An automatic screwdriver with a smooth barrel, Ø38, hangs on a vertical slide. This part grips the barrel and passes the air cylinder's push to it. Let x = 0 be the barrel's axis, with the slide toward +x, and z = 0 the lower face. The slide's steel bar, 31.9 mm wide, has its front at x 48; four M5 screws come through it at y ±9, z 13 and 46. At x 38 the cylinder's coupler screws in from above with an M8 stud 12 mm long, seated at z 59, and a tie rod from below with an M8 stud of 18 mm, seated at z 0. The cylinder pushes with 157 N, and the screwdriver twists with 2 N m. The barrel must come out upward without disturbing the slide, and must not be marked. This part moves at every screw, so keep it light. Indoor air, 12 a year.

Everything here is about one block with several accurate faces, so it is milled from 6061-T6 and anodised; a casting would need the same machining.

The barrel sits in a Ø38 bore with a 5 mm wall, slit by 2 mm at the front, away from the slide. Two M4 screws pinch it. Even at a modest 1.5 kN each they hold 2 × 1.5 × 2 × 0.12 = 0.7 kN, over four times the push, without a set screw that would dent the barrel. The 59 mm height spreads the grip and keeps the tool upright.

The tail has a 32 mm groove, 2 mm deep, that fits over the bar with 0.1 mm of room. It sets the clamp square. The screwdriver's 2 N m tries to tip the clamp off the bar's face, which so shallow a groove can't stop; it pulls the two M5 screws on one side with about 40 N each, little beside their preload. The two M8 threads lie on one line but end well apart inside the block, so push passes straight from coupler to tie rod. The M5 threads run past them on either side, with about 2.5 mm of metal between.

The model, in CadQuery:

```python
"""Upper clamp, drawn about the barrel's axis. Here z = 0 lies 17 above the lower face, so each height is 17 less than in the brief."""

import math
import cadquery as cq

SECOND_LINK = 250
LEAD_IN = 0.5
CLEARANCE = {3: 3.4, 4: 4.5, 5: 5.5, 6: 6.6, 8: 9, 10: 11, 12: 14}
PITCH = {3: 0.5, 4: 0.7, 5: 0.8, 6: 1, 8: 1.25, 10: 1.5, 12: 1.75}
HEAD = {3: 5.5, 4: 7, 5: 8.5, 6: 10, 8: 13, 10: 16}  # ISO 4762
BAR_TAP = (5, 13)
COUPLER_TAP = (8, 18)
STUD_TAP = (8, 20)
CARRIER_FLOOR = -176
CARRIAGE_H = 16
BAR_W, BAR_T, BAR_Z, BAR_LIP, BAR_SCREW_Y, BAR_SCREW_Z = 32, 10, (-197, 73), 2, 9, (-4, 29)  # the slide bar
ROD_X = -212
UPPER_CLAMP_Z = (-17, 42)
CLAMP_D = 48
CLAMP_TAIL_W = 38
CLAMP_SLIT = 2
CLAMP_EAR_X, CLAMP_EAR_W, CLAMP_SCREW_X, CLAMP_SCREW_Z = -35, 16, -29, (-4, 31)
BARREL_D = 38


def drilled_depth(d, depth):
    """How deep the tap drill goes under a thread of that depth."""
    return depth + 2 * PITCH[d]


def tapped(d, depth, at, way):
    """A blind tapped hole in a face that looks that way: the thread, the rest of the drilled hole, and the drill's point."""
    core, deep = (d - PITCH[d]) / 2, drilled_depth(d, depth)
    hole = (
        cq.Workplane("XZ")
        .polyline([(0, 0), (d / 2, 0), (d / 2, -depth), (core, -depth), (core, -deep), (0, -deep - 0.36 * core)])
        .close()
        .revolve(360, (0, 0), (0, 1))
    )
    return cq.Workplane(obj=hole.val().moved(cq.Plane(at, normal=way).location))


UPPER_BAR_SCREWS = [(z, y) for z in BAR_SCREW_Z for y in (-BAR_SCREW_Y, BAR_SCREW_Y)]
ROD_OFFSET, BAR_OFFSET = SECOND_LINK + ROD_X, SECOND_LINK + CARRIER_FLOOR - CARRIAGE_H - BAR_T  # the clamps are drawn about the tool's axis
CLAMP_BACK = BAR_OFFSET + BAR_LIP

low, top = UPPER_CLAMP_Z
height = top - low

# the ring with its tail and ears
clamp = (
    cq.Workplane("XY", origin=(0, 0, low))
    .circle(CLAMP_D / 2)
    .extrude(height)
    .moveTo(CLAMP_BACK / 2, 0)
    .rect(CLAMP_BACK, CLAMP_TAIL_W)
    .extrude(height)
    .moveTo(CLAMP_EAR_X / 2, 0)
    .rect(-CLAMP_EAR_X, CLAMP_EAR_W)
    .extrude(height)
)
clamp = (
    clamp.edges("|Z")
    .filter(lambda e: abs(math.hypot(e.Center().x, e.Center().y) - CLAMP_D / 2) < 0.01)
    .fillet(10.5)
)
clamp = clamp.faces("<X or >X").edges("|Z").fillet(1.5)

# the barrel's bore, with its lead-in at the top
clamp = clamp.cut(cq.Workplane("XY", origin=(0, 0, low)).circle(BARREL_D / 2).extrude(height))
clamp = clamp.faces(">Z").edges().filter(lambda e: e.IsClosed()).chamfer(LEAD_IN)

# the slit between the ears
clamp = clamp.cut(
    cq.Workplane("XY", origin=(CLAMP_EAR_X - 1, 0, low - 1))
    .box(1 - CLAMP_EAR_X, CLAMP_SLIT, height + 2, centered=(False, True, False))
)

# the clamp screws: clearance and head on the -y side, thread on the other
screws = [(CLAMP_SCREW_X, z) for z in CLAMP_SCREW_Z]
clamp = (
    clamp.cut(cq.Workplane("XZ").pushPoints(screws).circle(CLEARANCE[4] / 2).extrude(CLAMP_EAR_W))
    .cut(cq.Workplane("XZ").pushPoints(screws).circle(4 / 2).extrude(-CLAMP_EAR_W))
    .cut(
        cq.Workplane("XZ", origin=(0, -CLAMP_EAR_W / 2, 0))
        .pushPoints(screws)
        .circle((HEAD[4] + 1) / 2)
        .extrude(CLAMP_D)
    )
)

# the threads for the coupler and the stud
clamp = clamp.cut(tapped(*COUPLER_TAP, (ROD_OFFSET, 0, top), (0, 0, 1)))
clamp = clamp.cut(tapped(*STUD_TAP, (ROD_OFFSET, 0, low), (0, 0, -1)))

# the groove in the tail that locates it on the slide bar, and the threads for its screws
clamp = clamp.cut(
    cq.Workplane("XY", origin=(BAR_OFFSET, 0, 0))
    .box(2 * BAR_LIP, BAR_W, -4 * BAR_Z[0], centered=(False, True, True))
)
for z, y in UPPER_BAR_SCREWS:
    clamp = clamp.cut(tapped(*BAR_TAP, (BAR_OFFSET, y, z), (1, 0, 0)))

result = clamp
```
